Cold, wet steel tube is hard to pull on, so this part covers the top of a hand lever on a site machine, where one or two hands pull with up to 140 N. The tube is 26 mm in diameter and bends through 60 degrees at its middle, on a centre-line radius of 90 mm, with 250 mm of straight tube on each side before the next bend. With the lever laid back, the bare tube is 36 mm from a casting, and at least 25 mm must stay free for the fingers; the part must not turn or creep on the tube, and 4,000 are needed a year.

The grip has to follow a bend and hold without glue, so it is a plain extruded foam tube, cut to length and pushed on along the lever. It takes its bend from the steel, which saves a shaped mould.

The bore is 25 mm on a 26 mm tube. This 1 mm stretch all the way along keeps the grip from turning.

The outside is 33 mm, a comfortable size for a gloved hand. It adds 3.5 mm to the tube's radius and leaves about 32 mm to the casting. A foam wall of 12 mm would use up the finger room.

The grip is about 470 mm long. It covers the middle bend and some 190 mm of straight tube on each side, which is room for two hands, and it ends before the next bends, so only one bend strains the foam.

The model, in build123d:

```python
"""Hoop grip."""

from math import cos, radians, sin, tan
from build123d import *

HOOP_SPAN = 615
HOOP_SHOULDER, HOOP_SLOPE, HOOP_BEND = 156, 30, 90
GRIP_D, GRIP_BORE, GRIP_REACH = 33, 25, 240


def step(start, angle, along, aside=0):
    """The point that lies so far along a slanted line, and so far to its left."""
    c, s = cos(radians(angle)), sin(radians(angle))
    return start[0] + along * c - aside * s, start[1] + along * s + aside * c


HOOP_APEX = (0, HOOP_SHOULDER + HOOP_SPAN / 2 * tan(radians(HOOP_SLOPE)))
points = [step(HOOP_APEX, 180 + HOOP_SLOPE, GRIP_REACH), HOOP_APEX, step(HOOP_APEX, -HOOP_SLOPE, GRIP_REACH)]
d = GRIP_D
bore = GRIP_BORE

with BuildPart() as tube:
    with BuildLine(Plane.XZ) as path:
        FilletPolyline(*points, radius=HOOP_BEND)
    line = path.wire()
    with BuildSketch(Plane(line @ 0, z_dir=line % 0)):
        Circle(d / 2)
        Circle(bore / 2, mode=Mode.SUBTRACT)
    sweep(path=line)

result = tube.part
```
